The handle of these opera glasses folds on a flat steel ring that turns round one barrel. We need a spring that presses this ring against the collar behind it, so that friction holds the handle wherever it is left.

The spring lies in a round recess, 26 mm in diameter, about a journal of 22.95 mm. From the recess floor to the ring there is 0.75 mm of height. The ring turns through 97 degrees. It rubs on both sides, on the spring and on the collar, at a mean radius of about 12 mm.

The joint must hold at least 0.14 N m with greased faces, where friction may be as low as 0.08. It works indoors and is hidden. One per glass, 1,000 a year.

Two faces at 12 mm radius and a friction of 0.08 need 140/(2 x 0.08 x 12) = 73 N; I aim for double, to cover tolerances. With only 0.75 mm of height there is no room for a coil, so I use a wave washer.

It is 0.6 mm spring steel with four waves, 1.1 mm high when free. Fitted, it is squeezed by 0.35 mm; at about 430 N/mm that gives 150 N. The stress is high, an estimated 1,230 MPa, so the washer is pressed and pierced from annealed strip and hardened afterwards. The force depends strongly on thickness and free height, so the torque must be checked on first pieces.

Outside it measures 25.8 mm and inside 23.2 mm. That leaves 0.1 mm to the recess and 0.125 mm to the journal on each side, so the washer can spread a little as it flattens. A phosphate coat holds the grease.

The part in FreeCAD (millimetres):

```python
"""Fold spring. A wave washer of 430 N/mm, drawn free; fitted, it presses with about 150 N at 1230 MPa."""

import FreeCAD as App
import Part
from FreeCAD import Vector
from math import cos, pi, sin

WAVE_D, WAVE_BORE, WAVE_T, WAVES, WAVE_FREE = 25.8, 23.2, 0.6, 4, 1.1  # fold spring
outside = WAVE_D
inside = WAVE_BORE
thickness = WAVE_T
waves = WAVES
height = WAVE_FREE

turns = [2 * pi * k / (8 * waves) for k in range(8 * waves)]
crest = (height - thickness) / 2
curves = []
for d in (inside, outside):
    curve = Part.BSplineCurve()
    curve.interpolate(
        Points=[Vector(d / 2 * cos(a), d / 2 * sin(a), crest * cos(waves * a) - thickness / 2) for a in turns],
        PeriodicFlag=True,
    )
    curves.append(curve)
face = curves[0].makeRuledSurface(curves[1]).toShape()

result = face.extrude(Vector(0, 0, thickness))
Part.show(result)
```
